If both lifting chains of a saddle fail, this part must catch it on a ladder. All distances are from the column's face.
- Ladder blocks on the column: 19 mm thick, 63.5 wide, 76 high, with gaps of 70 mm between them.
- Saddle's back face: 58.7 mm. Its top edge lies 30 mm below the pivot.
- Pivot: a 16 mm pin at 39.6 mm, between lugs 20 mm apart.
- Chains: they pull up on a 16 mm pin at 81.6 mm, level with the pivot, with 7.6 kN.
- A spring in the saddle, 115 mm below the pivot, pushes toward the column.

While the chains pull, the part must stay clear of the blocks. When they slacken, it must swing under the spring and land on a block. The lugs yield and limit the catch to 80 kN. One per machine, 12 a year.

The part is a bell crank. A short arm runs 42 mm from the pivot to the chains' pin, above the saddle's edge, and a leg hangs 155 mm down. The chains' pull lays the leg against the saddle, over the spring.

The toe at its foot reaches 35 mm from the saddle, so it passes the blocks with 58.65 − 35 − 19.05 = 4.6 mm to spare. The rounded end at the pivot, 18 mm in radius, comes closer: 39.6 − 18 − 19.05 = 2.55 mm, the least gap to the blocks. When the toe is thrown, it swings 8.8 degrees to the column's face and has the full 19 mm of a block under it.

The catch sets the material. The leg is 22 × 19 mm, and 80 kN gives 190 MPa in compression. The load acts about 15 mm off its middle and adds some 780 MPa. Structural steel would fold; wear plate of 450 HB yields at about 1,200 MPa.

At 19 mm it fits between the lugs. It is laser-cut, and both pin holes are reamed.

The model, in OpenSCAD:

```openscad
// Pawl. The chains pull its arm up and hold its leg against the saddle; the toe falls onto the ladder if they slacken.
//
// The origin is on the pivot's axis, in one face of the plate; x points away from the column, y up.

$fn = 96;

T19 = 19.05;
COLUMN_X = 304.8;
FACE = COLUMN_X / 2;
PAD_PROUD = 6.35;
WAY = 25.4;
WAY_X = FACE + PAD_PROUD - WAY / 2;
CHAIN_X = 234;
STANDOFF = 65;
SADDLE_BACK = WAY_X + STANDOFF;
PAWL_X = 192;
PAWL_BOSS = 18;
PAWL_DROP = 155;
PAWL_LEG = 22;
PAWL_TOE = 35;
PAWL_TOE_H = 30;
PAWL_PIN_D = 16;

back = SADDLE_BACK - PAWL_X;
arm = CHAIN_X - PAWL_X;

module pawl() {
    linear_extrude(height = T19)
        difference() {
            union() {
                hull()
                    for (x = [0, arm])
                        translate([x, 0]) circle(r = PAWL_BOSS);
                polygon([
                    [back - PAWL_LEG, 0],
                    [back - PAWL_LEG, PAWL_TOE_H - PAWL_DROP],
                    [back - PAWL_TOE, PAWL_TOE_H / 3 - PAWL_DROP],
                    [back - PAWL_TOE, -PAWL_DROP],
                    [back, -PAWL_DROP],
                    [back, 0]
                ]);
            }
            for (x = [0, arm])
                translate([x, 0]) circle(d = PAWL_PIN_D);
        }
}

pawl();
```
